Design the hollow motor shaft of a robot's wrist joint, which turns at 3,030 rpm round a standing 12 mm cable tube. From the floor of the seal's seat in the output flange, at z = 0, it meets: a 15 mm lip seal up to z = 3; the gear's wave generator, bore 15 mm, with its rear face at z = 11 and four M2.5 screws on a 20 mm circle; a 25 mm lip seal at 12 to 16; a 25 x 37 x 7 bearing at 19, which takes the gear's thrust both ways; a rotor with a 24 mm bore at 34 to 44; a 17 x 26 x 5 bearing at 49; a brake disc at 61.5 with a hole 16 mm wide and 15 mm across two flats; and an encoder ring of 16 mm bore from 65.6 to 69.1, where a narrower lip begins; the ring is shifted by up to 0.3 mm either way to set its air gap. The tube's own bearing starts at 69.6. Motor torque peaks at 1.1 Nm. Yearly need: 1,500.

Torque hardly loads this shaft; what matters is that its seats run true and its seal lands resist wear. I turn it from tempered 42CrMo4, have it nitrided, and then grind the journals, seal lands, nose and tail. Untreated, that steel has only about 30 HRC, and a lip seal wants at least 45 under it; the front land runs at 4 m/s, and both lands would wear. Nitriding gives them 600 HV (about 55 HRC), 0.3 mm deep; the threads are masked. Grinding may take at most 0.1 mm a side off the seal lands, so that 0.2 mm of the hard skin stays, and the ground lands must still have 45 HRC. The front land is turned as one with its journal but ground 0.036 mm a side deeper, so the journal gets at most 0.064 mm a side to grind off.

A 12.6 mm bore clears the tube by 0.3 mm all round. The steps rise from both ends to a 30 mm collar, so the front bearing goes on from the front, and rotor and rear bearing from behind. The front seal's land is ground to 24.94 mm, so that the bearing slides over it to its 25.012 mm journal. A snap-ring groove in front and a shoulder behind hold that bearing against thrust.

The rotor is bonded with 0.06 mm of play. At 1.1 Nm the glue sees 92 N on 754 mm², or 0.12 MPa. Two flats, 14.9 mm apart, drive the brake disc and give the encoder ring's set screw a seat. The nose starts at z = 0.4, which is a close running gap to check at assembly.

The model, in build123d:

```python
"""Small motor shaft."""

from dataclasses import dataclass
from functools import cache
from build123d import *

PITCH = {2.5: 0.45, 3: 0.5, 4: 0.7, 5: 0.8, 6: 1, 8: 1.25}
TAP_DRILL = {2.5: 2.05, 3: 2.5, 4: 3.3, 5: 4.2, 6: 5, 8: 6.8}
CENTRE = 0.01
FLOAT = 0.1
BOND = 0.06
SEAL_LAND = 0.06
BEARING_PRESS = 0.012
EDGE = 0.5
SEAL_LEAD = (0.4, 1.1)
BAND_T = 2.5
GEAR_FACE = 3
FLANGE_BACK = -5
STANDOFF, CAP_POST, BOARD_T = 15, 25, 1.6
RING_T = 5
RING_GAP = 1.4
OUTPUT_RING_SET, MOTOR_RING_SET = 1, 0.3  # travel each way: with the board on, each ring is slid onto a 0.5 mm gauge on its head and locked
SEAL_W = 4
SNAP_RINGS, SNAP_PLAY = {25: (24.2, 27.7, 1.2), 30: (29, 33.6, 1.5), 37: (38.2, 33.6, 1.5), 42: (43.2, 38.6, 1.5)}, 0.05  # shaft or bore: groove, free edge, thickness
FET_T = 1
GAP_PAD = (36, 7, 1)


@dataclass(frozen=True)
class Core:
    """Shaft, brake, encoders and board, shared by the joints of one family"""
    name: str
    tube: float
    bore: float  # of the motor shaft
    steady: tuple  # bearing that centres the tube in the motor's code ring
    nose: float
    nose_seal: tuple  # outside, width
    front: tuple  # bearing: bore, outside, width
    rear: tuple
    rotor_seat: float
    flats: float
    circle: float  # of the brake screws and standoffs
    screw: float
    magnet: float  # height of the brake's magnet body
    board: float
    board_pins: tuple  # angles
    waves: int  # of the bearings' spring

    def __post_init__(self):
        vars(self).update(tail=self.rear[0] - 1, wave_circle=self.nose + 5, seal=self.front[1] + 1,
                          brake=self.circle + 5.5, board_flat=self.board / 2 - 4, nose_seal_at=GEAR_FACE - self.nose_seal[1])


@dataclass(frozen=True)
class Size:
    """One size of joint. z runs from its output seam toward the cap, x along its side branch."""
    name: str
    d: float
    rise: float  # seam to the branch's axis
    reach: float  # axis to the branch's seam
    cap_offset: float  # of the cap's 45 degree parting above the crossing of the axes
    top: float  # of the facet, on the axis
    facet: tuple  # from x, to x, half width
    drain: tuple  # of the notch by which a screw well runs out through the facet's edge: angle, length
    wall: float
    spigot: float
    seam_screws: int
    seam_length: int  # of those screws
    pin: tuple  # dowels of the gear: diameter, length
    key: float  # angle of the seam's dowel
    pin_turn: float  # angle of the gear's first dowel
    gear: tuple  # outside, length, width of the outer ring, bolt circle
    spline: tuple  # circular spline: outside, pitch diameter, width, bolt circle
    gear_ring: float  # bore of the O-ring between it and the output flange
    bolt: float
    bolts: int
    bolt_length: float
    plate: float
    motor: tuple  # stator, rotor, length, end winding
    shrink: float  # of the stator; about half is left when the carrier is 60 K warmer
    cup: float
    core: Core
    ratio: int
    bolt_sink: float = 0  # counterbores in the gear's outer ring, which keep its screws' heads behind the turning seal land

    def __post_init__(self):
        gear_end = GEAR_FACE + self.gear[1]
        plate_end = gear_end + self.plate
        shoulder = plate_end + self.plate
        bearing_at = plate_end - 2 - self.core.front[2]
        stator_at = plate_end + 2
        floor = stator_at + self.motor[2] + 1
        back = floor + self.plate + 1
        board_at = back + self.core.magnet + STANDOFF
        vars(self).update(r=self.d / 2, neck=self.d - 2 * BAND_T, bore=self.gear[0] + 0.5, barrel=self.d - 6.4, gear_end=gear_end,
                          plate_end=plate_end, shoulder=shoulder, back_screw=shoulder + 10, barrel_end=shoulder + 14,
                          stator_at=stator_at, iron_at=stator_at + self.motor[3], iron_end=floor - 1 - self.motor[3], floor=floor,
                          back=back, wave_end=GEAR_FACE + self.spline[2] - 1, magnet_end=back + self.core.magnet, board_at=board_at,
                          shaft_end=board_at - RING_GAP - self.core.steady[2] - 0.5 - MOTOR_RING_SET, ring_at=board_at + BOARD_T + RING_GAP,
                          tube_end=board_at + BOARD_T + RING_GAP + RING_T + OUTPUT_RING_SET, seal=self.spigot + 6, gear_pilot=self.spline[0] - 2, seam_ring=self.spigot - 0.5,
                          bearing_at=bearing_at, bearing_end=bearing_at + self.core.front[2], nose_at=bearing_at - SEAL_W - 3,
                          clock_pin=2 * self.plate + 8, bridge_top=board_at - FET_T - GAP_PAD[2],
                          post_end=board_at + BOARD_T + CAP_POST, flange_seat=FLANGE_BACK + self.bolt + 0.5, gear_seat=gear_end - self.gear[2] + self.bolt_sink)


SMALL_CORE = Core("Small", tube=12, bore=12.6, steady=(12, 18, 4), nose=15, nose_seal=(21, 3), front=(25, 37, 7), rear=(17, 26, 5), rotor_seat=24, flats=15,
                  circle=50, screw=2.5, magnet=7, board=64, board_pins=(66, 158), waves=3)
SMALL = Size("Small", d=80, rise=56, reach=51, cap_offset=4, top=105, facet=(-36, 25, 33), drain=(45, 14), wall=3.5, spigot=66, seam_screws=8, seam_length=10, pin=(3, 8), key=281, pin_turn=10,
             gear=(70, 22, 12, 64), spline=(58, 43, 9, 52), gear_ring=44.5, bolt=3, bolts=8, bolt_length=25, plate=3, motor=(50, 32, 18, 4), shrink=0.08, cup=56, core=SMALL_CORE, ratio=101, bolt_sink=2)


def section(points, plane=Plane.XZ):
    """Half section for a revolve, from (diameter, height) corners."""
    with BuildSketch(plane) as sketch:
        with BuildLine():
            Polyline(*[(d / 2, z) for d, z in points], close=True)
        make_face()
    return sketch.sketch


def annulus(inner, outer, z0, z1, plane=Plane.XZ):
    return section([(inner, z0), (outer, z0), (outer, z1), (inner, z1)], plane)


def stepped(start, steps, inside=False, edge=EDGE):
    """Corners of a turned contour from (diameter, up to z) steps, with every standing edge chamfered."""
    way, points = -1 if inside else 1, []
    for k, (d, end) in enumerate(steps):
        first, last = (min(edge, way * (d - steps[n][0]) / 4) if 0 <= n < len(steps) else edge for n in (k - 1, k + 1))
        first, last = (min(c, 0.4 * (end - start)) for c in (first, last))
        points += [(d - 2 * way * first, start), (d, start + first)] if first > 0 else [(d, start)]
        points += [(d, end - last), (d - 2 * way * last, end)] if last > 0 else [(d, end)]
        start = end
    return points


def turned(contours):
    outside, inside = contours
    return section(outside + inside[::-1])


def circle_of(diameter, z, angles, down=False):
    """Places on a bolt circle; their z points out of the face. A count in place of angles starts half a step from x."""
    angles = [(k + 0.5) * 360 / angles for k in range(angles)] if isinstance(angles, int) else angles
    return [Rot(0, 0, a) * Pos(diameter / 2, 0, z) * Rot(180 * down, 0, 0) for a in angles]


def drill_depth(d, depth):
    return depth + 2 * PITCH[d]


@cache
def tapped(d, depth):
    """A blind tapped hole under z = 0, with its tap drill."""
    core, end = TAP_DRILL[d], drill_depth(d, depth)
    with BuildPart() as hole:
        revolve(section([(0, 0.2), (d, 0.2), (d, -depth), (core, -depth), (core, -end), (0, -end - 0.3 * core)]), Axis.Z)
    return hole.part


def holes(tool, places):
    add([place * tool for place in places], mode=Mode.SUBTRACT)


def snap_groove(j, d):
    """Root and flanks of a groove before the front bearing. That bearing locates the shaft: each of its rings lies between a shoulder and a snap ring."""
    root, _, thick = SNAP_RINGS[d]
    return root, j.bearing_at - thick - SNAP_PLAY, j.bearing_at


def shaft_steps(j, stock=0):
    """Nose, seal land, front journal, bearing shoulder, rotor stop, rotor seat, bearing shoulder, rear journal, tail."""
    c = j.core
    land = c.front[0] + (BEARING_PRESS + stock if stock else -SEAL_LAND)  # turned as one with the journal, ground smaller so that the bearing passes
    return [(c.nose - CENTRE + stock, j.wave_end), (land, j.bearing_at), (c.front[0] + BEARING_PRESS + stock, j.bearing_end),
            (c.front[0] + 3.5, j.iron_at - 2), (max(c.rotor_seat, c.front[0]) + 5, j.iron_at),
            (c.rotor_seat - BOND, j.iron_end + 1), (c.rear[0] + 2.8, j.floor), (c.rear[0] + BEARING_PRESS + stock, j.floor + c.rear[2] + 1), (c.tail - CENTRE + stock, j.shaft_end)]


def shaft_contours(j, stock=0):
    start, steps = j.core.nose_seal_at + 0.4, shaft_steps(j, stock)
    lead_in = [(steps[0][0] - 2 * SEAL_LEAD[0], start), (steps[0][0], start + SEAL_LEAD[1])]
    return lead_in + stepped(start, steps, edge=0.3)[2:], stepped(start, [(j.core.bore, j.shaft_end)], inside=True, edge=0.3)


j = SMALL

# Nitrided to 600 HV, 0.3 mm deep, with the threads masked; then ground, by at most 0.1 mm a side on the seal lands
with BuildPart() as part:
    revolve(turned(shaft_contours(j)), Axis.Z)
    revolve(annulus(j.d, *snap_groove(j, j.core.front[0])), Axis.Z, mode=Mode.SUBTRACT)
    holes(tapped(2.5, 7), circle_of(j.core.wave_circle, j.wave_end, 4, down=True))
    with Locations(*circle_of(j.core.flats - FLOAT, j.magnet_end, (0, 180))):  # two flats drive the brake disc and the code ring
        Box(5, j.core.tail, STANDOFF, align=(Align.MIN, Align.CENTER, Align.MIN), mode=Mode.SUBTRACT)

result = part.part
```
